This slide joins four ball blocks and a ball nut to the plate of a gantry's upright axis. Origin: slide's middle, body's underside; x along travel, mm.

- Blocks: tops at 20, centres (±25, ±27), M3 threads on 20 × 20, grease ports (±6, ±36.5).
- Screw 16, axis 30 high. Nut 28 × 47, flange face at x −55, M5 holes on a 38 circle at 0, ±45, ±135 and 180° from level; oil hole 30 from the flange, 30° off upright toward −y.
- Body walls: ±42 to ±50, up to 44, inner top edges bevelled 5 mm at 45°. Fixed lid: edges ±42, from 52 to 57.
- Plate: at 58, M5 (±45, ±48), 5 mm dowels (0, ±48).
- M3 screws at y ±54, height 51.5: flag +y, x 32.5 and 49.5; cable arm −y, x −34 and −50.5.

Nut thrust 2,140 N; load 260 N along z, 50 N m about x. Greased with the lid on. 300 yearly, one each.

The load must leave a closed body through the slots between wall and lid. That gives a section with a deck and two ears, constant along 110 mm, so it is sawn from a 6061-T6 profile; seats and holes are milled.

Below, the slide is 82 wide, 1 mm from each wall. The deck ends at 51, under the lid. The ears run from 45 to 58, 1 mm above the walls and 1 mm over the lid, and hold the plate's threads and dowel holes.

A tunnel, open below, passes the screw with 1 mm above it. The nut sits in a 28 mm bore. Four M5 at 0, 45, 135 and 180° hold it. The thrust runs level with those at 0 and 180°, so these two may take it all, 1,070 N each at peak, which an M5 bears easily; the lower two flange holes lie below the slide.

The load gives 50 N m / 54 mm + 130 N = 1.06 kN on the worse rail, shared by the eight M3 screws that go down into its blocks. Five nipple threads in the ears lead through drilled galleries to the four blocks and the nut.

The part in FreeCAD (millimetres):

```python
"""Y carriage."""

import math
import FreeCAD as App
import Part
from FreeCAD import Vector

WIDE = 50  # half width
WALL = 8
SEAT = 7
AXIS = 30  # height of motor, screw and pulleys in the wide modules
CARRIAGE, DECK, EAR_UNDER, EAR_TOP, EAR_OUT = 110, 51, 45, 58, 4
EAR_SCREW, EAR_SIDE_Z = 45, 51.5
GALLERY_D, GALLERY_Z, GALLERY_PAST, DROP_D, NIPPLE_THREAD = 3.3, 48, 1.5, 2.5, 4  # grease ways in the carriages
FLAG_SCREW = 8.5
FLAG_AT = 41  # along the carriage: a limit sensor trips 1 past the stroke, and is set in its slot
Y_ARM_SCREWS = (34, 50.5)
PITCH = {3: 0.5, 5: 0.8}
CLEAR = {3: 3.4}
COUNTERBORE = {3: 6.2}
DRILL_POINT, REAM_STOCK, LEAD_IN = 118, 0.2, 0.5
PRESS = 0.02
GUIDE_BLOCK_H, GUIDE_HOLES, GUIDE_PORT = 13, 20, (19, 9.5)  # sizes of MGN12H, greased from the top
NUT_D, NUT_LENGTH, NUT_CIRCLE, NUT_SCREW = 28, 47, 38, 5  # body and hole pattern of SFU1610
NUT_USED, NUT_OIL, NUT_OIL_ANGLE = (0, 45, 135, 180), 30, -30
RAILS = (-27, 27)
BLOCKS = (-25, 25)
BLOCK_SEAT = 47
SCREW_UNDER = SEAT + GUIDE_BLOCK_H
UP = Vector(0, 0, 1)
DOWN = Vector(0, 0, -1)
AHEAD = Vector(1, 0, 0)
BOTH = (-1, 1)


def drill(d, depth, at, way):
    """A bore that ends in a drill point."""
    point = d / 2 / math.tan(math.radians(DRILL_POINT / 2))
    return [Part.makeCylinder(d / 2, depth, at, way),
            Part.makeCone(d / 2, 0, point, at + way * depth, way)]


def tap(d, depth, at, way):
    """A blind thread and the drill that goes before it."""
    return [Part.makeCylinder(d / 2, depth, at, way),
            *drill(d - PITCH[d], depth + 3 * PITCH[d], at, way)]


def fit(d, depth, at, way):
    """A seat or reamed bore with its lead-in."""
    return [Part.makeCylinder(d / 2, depth, at, way),
            Part.makeCone(d / 2 + LEAD_IN, d / 2 - LEAD_IN, 2 * LEAD_IN, at, way)]


def mirrored(side):
    """A whole outline from its right side."""
    return [*side, *[(-a, b) for a, b in reversed(side)]]


def carriage_section():
    edge, ear, out = WIDE - WALL - 1, WIDE - WALL + 1, WIDE + EAR_OUT
    side = [(edge, SCREW_UNDER), (edge, EAR_UNDER - 5.5), (edge + 5.5, EAR_UNDER), (out, EAR_UNDER),
            (out, EAR_TOP), (ear, EAR_TOP), (ear, DECK)]
    tunnel = [(5, AXIS + 9), (9, AXIS + 5), (9, SCREW_UNDER)]
    return mirrored(tunnel + side)


def screw_carriage_holes():
    end = -CARRIAGE / 2
    holes = []
    for x in [x + a * GUIDE_HOLES / 2 for x in BLOCKS for a in BOTH]:
        for y in [y + b * GUIDE_HOLES / 2 for y in RAILS for b in BOTH]:
            at = Vector(x, y, DECK)
            holes.append(Part.makeCylinder(CLEAR[3] / 2, DECK - SCREW_UNDER, at, DOWN))
            holes.append(Part.makeCylinder(COUNTERBORE[3] / 2, DECK - BLOCK_SEAT, at, DOWN))

    # the seat's seam is turned down, into the open tunnel
    centre = Vector(end, 0, AXIS)
    for shape in fit(NUT_D, NUT_LENGTH + 0.5, centre, AHEAD):
        shape.rotate(centre, AHEAD, 180)
        holes.append(shape)

    for angle in NUT_USED:
        a = math.radians(angle)
        at = centre + Vector(0, NUT_CIRCLE / 2 * math.cos(a), NUT_CIRCLE / 2 * math.sin(a))
        holes += tap(NUT_SCREW, 2 * NUT_SCREW + 1.5, at, AHEAD)
    return holes


def ear_side(side, xs):
    holes = []
    for x in xs:
        holes += tap(3, 7.5, Vector(x, side * (WIDE + EAR_OUT), EAR_SIDE_Z), Vector(0, -side, 0))
    return holes


def ear_holes(size):
    holes = []
    for s in BOTH:
        y = s * (WIDE - 2)
        for a in BOTH:
            holes.append(Part.makeCylinder(size / 2, EAR_TOP - EAR_UNDER + 1.5, Vector(a * EAR_SCREW, y, EAR_TOP), DOWN))
        dowel = Vector(0, y, EAR_TOP)
        holes += fit(size - PRESS, 8, dowel, DOWN)
        holes += drill(size - REAM_STOCK, 8 + 0.5, dowel, DOWN)
    return holes + ear_side(1, [FLAG_AT + s * FLAG_SCREW for s in BOTH])


def grease_holes():
    """From nipples in the ears, galleries run into the deck; drops join them to the blocks' ports and the ball nut's oil hole"""
    face, holes = WIDE + EAR_OUT, []
    port_xs = [x - a * GUIDE_PORT[0] for x, a in zip(BLOCKS, BOTH)]
    port_y = RAILS[1] + GUIDE_PORT[1]
    for side in (1, -1):
        way = Vector(0, -side, 0)
        mouths = [Vector(x, side * face, GALLERY_Z) for x in port_xs]
        for at in mouths:
            holes += drill(GALLERY_D, face + GALLERY_PAST - port_y, at, way)
        if side == -1:
            x, lean, rise = NUT_OIL - CARRIAGE / 2, math.radians(NUT_OIL_ANGLE), GALLERY_Z - AXIS
            mouths.append(Vector(x, side * face, GALLERY_Z))
            holes += drill(GALLERY_D, round(face + GALLERY_PAST - side * rise * math.tan(lean)), mouths[-1], way)
            # drilled through the open tunnel, square to the seat
            holes += drill(DROP_D, round(rise / math.cos(lean)), Vector(x, 0, AXIS), Vector(0, math.sin(lean), math.cos(lean)))
        for at in mouths:
            holes.append(Part.makeCylinder(4 / 2, NIPPLE_THREAD + 1.5, at, way))
        for x in port_xs:
            holes += drill(DROP_D, GALLERY_Z - SCREW_UNDER, Vector(x, side * port_y, SCREW_UNDER), UP)
    return holes


points = [Vector(-CARRIAGE / 2, y, z) for y, z in carriage_section()]
carriage = Part.Face(Part.makePolygon(points + points[:1])).extrude(Vector(CARRIAGE, 0, 0))

for holes in (screw_carriage_holes(), ear_holes(5), ear_side(-1, [-x for x in Y_ARM_SCREWS]), grease_holes()):
    carriage = carriage.cut(holes)

result = carriage.removeSplitter()
Part.show(result)
```
